I'd like a little air vent for the robot's hull and for the ends of its rear carrier: a finishing piece with openings you can see into.

It sits on two studs at -4 and 4 mm from its middle, each 4.82 mm across and 1.7 mm high. On one long side the next piece stands 4.1 mm from the middle line. Its top should lie 3.2 mm above the foot, level with the plates around it, and nothing is built on it. It carries no load beyond a child's thumb.

There is nothing on top to hold when taking it off, so a fingernail must find a start at the bottom edge. The openings should not make the tool complicated, as we need 200,000 a year in more than one colour.

Openings that run straight up can be formed by the two halves of an injection mould alone, so I use two lengthwise slots and no slides. Each is 1.6 mm wide and runs through both ends. They leave bars of 1.5, 1.6 and 1.5 mm, similar sections that fill and cool alike.

The hollow for the studs is 1.8 mm deep, 0.1 mm more than a stud. The slots come down to 1.5 mm above the foot and so break into it by 0.3 mm; there the mould's blades shut on the core. The middle bar spans 12.8 mm between the end walls. A 3.2 mm pin hangs from its middle down to the foot and grips between the studs. Under a thumb the pin stands on the piece below, so only 4.8 mm of the bar is free on either side; the tops of the two studs lie 0.1 mm below it.

The body is 7.8 by 15.8 mm, in ABS like its neighbours. A groove 0.3 mm high and deep round the foot takes the fingernail.

The model, in CadQuery:

```python
"""Grille tile."""

from math import radians, tan
import cadquery as cq

U = 8  # stud and hole pitch
PLATE = 3.2
GAP = 0.1  # each face stands this far inside the grid
SOCKET = 4.8  # at its mouth; it narrows by the draft, as the stud does
STUD_H = 1.7
BAR = 3.2
NOTCH_H = STUD_H + 0.1
FOOT_GROOVE = 0.3  # height and depth, for a fingernail
DRAFT = 0.5
LEAN = tan(radians(DRAFT))
GRILLE_SLOT, GRILLE_FLOOR = 1.6, 2.0
SIDES = (1, -1)  # left, right


def prism(width, length, z0, z1):
    """A block that narrows from z0 to z1 by the draft."""
    return cq.Workplane("XY", origin=(0, 0, z0)).rect(width, length).extrude(z1 - z0, taper=DRAFT)


def post(d, z0, z1):
    """A round post that narrows from z0 to z1 by the draft."""
    height = abs(z1 - z0)
    return cq.Workplane(
        obj=cq.Solid.makeCone(d / 2, d / 2 - LEAN * height, height, cq.Vector(0, 0, z0), cq.Vector(0, 0, z1 - z0))
    )


def skin(nx, ny, height):
    return prism(nx * U - 2 * GAP, ny * U - 2 * GAP, 0, height)


def foot_groove(nx, ny):
    return (
        cq.Workplane("XY")
        .rect(nx * U, ny * U)
        .rect(nx * U - 2 * (GAP + FOOT_GROOVE), ny * U - 2 * (GAP + FOOT_GROOVE))
        .extrude(FOOT_GROOVE)
    )


grow = 2 * LEAN * NOTCH_H
room = prism(SOCKET, U + SOCKET, 0, NOTCH_H).cut(post(BAR + grow, NOTCH_H, 0))

slots = (
    cq.Workplane("XY", origin=(0, 0, GRILLE_FLOOR - 0.5))
    .pushPoints([(s * GRILLE_SLOT, 0) for s in SIDES])
    .rect(GRILLE_SLOT, 2 * U)
    .extrude(PLATE)
)

result = skin(1, 2, PLATE).cut(room).cut(foot_groove(1, 2)).cut(slots)
```
